On the far end of a jib crane's hoist a servo motor stands out of the housing. It needs a guard that lets its heat go. Datum: the drum's axis, which is also the motor's, and the housing's rim.
- Motor: 80 mm square, ending 187 mm out from the rim. Its plugs stand up to 56 mm above the axis, as far out as 174 mm.
- Opening in the rim, half of a symmetrical outline: (67, −104), (110, −61), (110, 42), (80, 75), (78, 127) mm. Outside, the rim is 236 mm wide and reaches from 112 mm below the axis to 135 mm above it.
- M6 threads at (±101, 88) and (±97, −97) mm.
- A small fan at the hoist's other end pushes air in through about 1,050 mm² of holes. It must leave past the motor, with less resistance than at the intake.
- The hoist is pushed about by hand, so weight at this end counts.
- Yearly need: 100.

Weight and the motor's shape lead to a tapering hood. It leaves the rim at full width, narrows to 196 mm at 130 mm out, and ends 128 mm wide. At 210 mm deep it clears the motor's end by about 14 mm at the top, where the end wall leans back, and by 18 mm below. The steep sides also draw easily from a sand mould.

The material is A356 with 4.5 mm walls, which sand casting fills and which takes knocks. Toward the end wall the sides thin to 3.4 mm. That is near the least that sand casting fills, so the first casting should also be looked over there for gaps.

Air leaves through the end wall, so it has to pass along the whole motor. A grid of 70 holes of 6 mm gives 1,980 mm², nearly twice the intake.

Four ears in the corners take the screws. They are 10 mm thick as cast and spot-faced to 8 mm under the heads. The lower bend, where the side turns toward the end, may freeze late and hold a small void. No screw is near it, but the first casting should be cut open there.

CAD program (build123d, mm):

```python
"""Rear cover. The rim lies on z = 0 and the drum's axis is the z axis, pointing out of the housing; y points up in the hoist."""

from build123d import *

HOUSING_TOP = 135
HOUSING_FLOOR = -112
CAST_STOCK = 2
COVER_RIM = [(70, HOUSING_FLOOR), (118, -64), (118, 45), (88, 78), (86, HOUSING_TOP)]
REAR_ROWS = [(130, [(58, -86), (98, -48), (98, 38), (78, 66), (74, 112)]), (210, [(48, -58), (64, -42), (64, 14), (59, 44), (58, 68)])]
COVER_WALL, COVER_R, BROW_Z, BROW_ANGLE = 4.5, 10, 12, 8
COVER_EARS, COVER_EAR_D, COVER_EAR_T = [(101, 88), (97, -97)], 18, 10
COVER_SEAT_D, COVER_SEAT_Z = 12, COVER_EAR_T - CAST_STOCK  # a spot face under each screw's head
VENT_D = 6
VENT_PITCH = 8
OUTLET_Z = -22
OUTLET_GRID = (10, 7)
CLEAR = {3: 3.4, 4: 4.5, 5: 5.5, 6: 6.6, 8: 9, 10: 11, 12: 13.5, 16: 18}
DOWN = (Align.CENTER, Align.CENTER, Align.MAX)
SIDES = (-1, 1)


def outline(points, plane=Plane.XY, radius=0):
    """A closed sketch through the points, its corners rounded."""
    with BuildSketch(plane) as sketch:
        Polygon(*points, align=None)
        if radius:
            fillet(sketch.vertices(), radius)
    return sketch.sketch


def both_halves(half):
    return [*half, *[(-x, y) for x, y in reversed(half)]]


def inset(half, by):
    """The half outline moved inward on every side."""
    points = [Vector(*p) for p in both_halves(half)]
    moved = []
    for k in range(len(half)):
        a, b = (points[k] - points[k - 1]).normalized(), (points[k + 1] - points[k]).normalized()
        corner = points[k] + Vector(-a.Y - b.Y, a.X + b.X) * (by / (1 + a.dot(b)))
        moved.append((corner.X, corner.Y))
    return moved


def drilled(diameter, depth):
    """A hole into the face under each current location."""
    Cylinder(diameter / 2, depth, align=DOWN, mode=Mode.SUBTRACT)


Z = Vector(0, 0, 1)
COVER_SCREWS = [(s * x, z) for x, z in COVER_EARS for s in SIDES]
OUTLET_HOLES = [(spot.position.X, spot.position.Y + OUTLET_Z) for spot in GridLocations(VENT_PITCH, VENT_PITCH, *OUTLET_GRID)]


def cover_body(rows, wall=0):
    """The faceted dome, or with a wall the room inside it; the end leans back above the brow."""
    (knee, knee_half), (end, end_half) = rows
    sections = [(0, COVER_RIM, wall), (knee - wall / 2.5, knee_half, wall), (end - wall, end_half, wall / 2)]
    with BuildPart() as dome:
        loft([outline(both_halves(inset(half, by)), Plane.XY.offset(z), COVER_R - by) for z, half, by in sections], ruled=True)
        split(bisect_by=Plane(origin=(0, BROW_Z, end - wall), z_dir=-Z.rotate(Axis.X, -BROW_ANGLE)))
    return dome.part


def cover_blank(rows):
    """The dome with four ears in its corners."""
    with BuildPart() as blank:
        add(cover_body(rows))
        for x, y in COVER_SCREWS:
            inward = -Vector(x, y).normalized()
            with BuildSketch(Plane(origin=Vector(x, y) + inward * 10, x_dir=inward, z_dir=Z)):
                SlotCenterToCenter(20, COVER_EAR_D)
            extrude(amount=COVER_EAR_T, taper=2)
    return blank.part


def cover(rows):
    with BuildPart() as shell:
        add(cover_blank(rows))
        add(cover_body(rows, COVER_WALL), mode=Mode.SUBTRACT)
        with Locations(*[(x, y, COVER_EAR_T) for x, y in COVER_SCREWS]):
            drilled(CLEAR[6], COVER_EAR_T)
            drilled(COVER_SEAT_D, COVER_EAR_T - COVER_SEAT_Z)
    return shell.part


with BuildPart() as shell:
    add(cover(REAR_ROWS))
    with Locations(*[(x, y, REAR_ROWS[-1][0]) for x, y in OUTLET_HOLES]):
        drilled(VENT_D, COVER_WALL + 1)

result = shell.part
```
